The owner's chain or cord, up to 5 mm thick, loops through this piece on a pocket compass and may pull on it with 15 N. It hangs from a ball 5 mm across that has two blind holes of 2.1 mm on one level line through its centre, with 0.4 mm between their 118° drill points, and it has to swing there by at least 180° when the compass is off the table. Seen from the ball's centre, the case wall is 3.35 mm behind, a bezel starts 2.9 mm up and 2.85 mm behind, and the ball ends 1.9 mm in front; the compass may be 60 mm long, of which this piece can use 20 mm from the same centre. Yearly need: 20,000.

An open loop whose ends sit in the two holes needs no separate hinge pin. It is bent from half-hard brass C260 wire to a single radius, opened at assembly and closed into the ball.

The mean radius is 6.4 mm, which leaves 9.9 mm between ball and ring for the cord and reaches 13.3 mm from the ball's centre. The loop covers 345°. Its 15° gap spans the web between the holes, and each end lies about 1.4 mm deep.

Each half carries 7.5 N. With the full radius as lever, 1.4 mm wire sees 7.5 × 6.4 / 0.269 mm³ = 178 MPa, about half its yield. On the same sum, wire of 1 mm would see 490 MPa, past its yield. The 1.4 mm wire also has room to follow its curve inside a 2.1 mm hole, so it swings freely, through 252° from the case to the bezel.

The model, in FreeCAD:

```python
"""Ring, lying flat about its own centre. The ball's centre is at x = 6.15, in the gap, and its holes run along Y."""

import FreeCAD as App
import Part
from FreeCAD import Vector

WIRE_D, RING_R = 1.4, 6.4
RING_ARC = 345

section = Part.Face(Part.Wire(Part.makeCircle(WIRE_D / 2, Vector(RING_R, 0, 0), Vector(0, 1, 0))))
ring = section.revolve(Vector(0, 0, 0), Vector(0, 0, 1), RING_ARC)
ring = ring.rotated(Vector(0, 0, 0), Vector(0, 0, 1), (360 - RING_ARC) / 2)

result = ring
Part.show(result)
```
